- Turns the upward pull of a chain into a push on the pump's release pin, which lowers a pallet truck.
- Datum: the arm's pivot on the pump's side; y toward the pump, z up.
- Pivot: a 6 mm pin between two cast lugs. Their draft opens the gap from 11 mm at the pump's wall to 12.7 mm at the pin.
- Release pin: its axis is horizontal at z = −25. It is pushed toward +y, with up to 600 N, by an M6 × 20 set screw that adjusts neutral.
- Chain: ends in an M4 stud that pulls upward at y = 72, z = 24, inside the pump.
- Between them is the pump's wall, y = 32 to 45, with a window 22 wide from z = 19 to 51.
- Swing: 14°.
- At rest the arm must stop the release pin from leaving its bore.
- 3,000 a year; damp air, some oil.

The window sits above the pivot and the release pin below it, so the arm is a bell crank: a leg down to the screw and a beam in through the wall. With 72 mm against 25 mm, 600 N at the pin needs about 210 N in the chain.

It is laser cut from 9.53 mm S235 plate, which runs between the lugs with about 1.6 mm on either side at the pin. The beam is 10 mm deep at its end and sees less than 70 MPa, so mild steel will do.

The beam's lower edge is at z = 19 and rests on the window's sill. That is the rest stop, and it keeps the release pin in.

Three holes are drilled: 6.1 mm for the pivot, M6 through the 12 mm wide leg, and 4.5 mm upright for the chain's stud. The arm is tumbled and zinc plated.

The part in FreeCAD (millimetres):

```python
"""Lowering arm. At rest on the window's sill, it keeps the release pin in its bore."""

import math

import FreeCAD as App
import Part
from FreeCAD import Vector

PLATE_10 = 9.53
VALVE_Z = 241
TRIP_Y, TRIP_Z, SILL_Z = -74, 266, 285  # the lowering arm's pivot, and the sill that it rests on


def rounded(*corners):
    """A face through corners (y, z, radius)."""
    points = [Vector(0, y, z) for y, z, _ in corners]
    arcs = []
    for i, (_, _, radius) in enumerate(corners):
        point = points[i]
        back = (points[i - 1] - point).normalize()
        ahead = (points[(i + 1) % len(points)] - point).normalize()
        half = back.getAngle(ahead) / 2
        length = radius / math.tan(half)
        middle = (back + ahead).normalize() * (radius / math.sin(half) - radius)
        arcs.append((point + back * length, point + middle, point + ahead * length))

    edges = []
    for i, (start, middle, end) in enumerate(arcs):
        edges.append(Part.LineSegment(arcs[i - 1][2], start).toShape())
        edges.append(Part.Arc(start, middle, end).toShape())
    return Part.Face(Part.Wire(edges))


HOOK = (-2 - TRIP_Y, SILL_Z + 5 - TRIP_Z)

low, (reach, high) = VALVE_Z - TRIP_Z - 8, HOOK
outline = rounded((-6, low, 3), (6, low, 3), (6, -14, 8), (9, 0, 8), (9, high - 5, 12), (reach + 7, high - 5, 3), (reach + 7, high + 5, 3), (-7, high + 9, 26), (-9, 0, 8), (-6, -14, 8))
outline.translate(Vector(-PLATE_10 / 2, 0, 0))

pivot_hole = Part.makeCylinder(6.1 / 2, 2 * PLATE_10, Vector(-PLATE_10, 0, 0), Vector(1, 0, 0))
tapped_hole = Part.makeCylinder(6 / 2, 20, Vector(0, -10, VALVE_Z - TRIP_Z), Vector(0, 1, 0))
hook_hole = Part.makeCylinder(4.5 / 2, 20, Vector(0, reach, high - 10))

result = outline.extrude(Vector(PLATE_10, 0, 0)).cut(pivot_hole).cut(tapped_hole).cut(hook_hole)
Part.show(result)
```
